In a motor's terminal box, an electrician joins M4 studs in pairs to suit the mains, either across two rows or along one row; the studs stand on a square grid of 16.5 mm, three to a row. Each joining piece lies on nuts 3.2 mm high, over ribs 2.5 mm high between the columns, is clamped by another nut 7 mm across flats, and carries up to 1.2 A, with 230 V between neighbours lying side by side. A motor holds three, so 60,000 a year.

The grid is square, so one flat strip with two holes at 16.5 mm serves both ways of joining. Lying on 3.2 mm nuts, it passes 0.7 mm over the ribs without a bend.

It is 8.5 mm wide, which covers the 7 mm nut and leaves 8 mm of air to the next link. The holes are 4.5 mm, so the link drops over M4 studs that stand slightly off their places. The ends reach 4.25 mm past the hole centres, and the corners are rounded.

Brass C260 conducts well, doesn't rust and blanks cleanly. At 0.8 mm thick the narrowest section, beside a hole, is (8.5 - 4.5) x 0.8 = 3.2 mm². 1.2 A is then under 0.4 A/mm², so heat is no issue; the thickness is for handling and clamping.

Holes and outline are cut in one stroke of a compound die, and tumbling takes off the burrs.

The model, in CadQuery:

```python
"""Link."""

import cadquery as cq

CLEAR = {3: 3.4, 4: 4.5, 6: 6.6, 8: 9}  # ISO 273
STUD_PITCH = 16.5
LINK_W, LINK_T = 8.5, 0.8

link = (
    cq.Workplane("XY")
    .box(LINK_W, STUD_PITCH + LINK_W, LINK_T, centered=(True, True, False))
    .edges("|Z")
    .fillet(3)
    .faces(">Z")
    .workplane(origin=(0, 0, LINK_T))
    .rarray(1, STUD_PITCH, 1, 2)
    .hole(CLEAR[4])
)

result = link
```
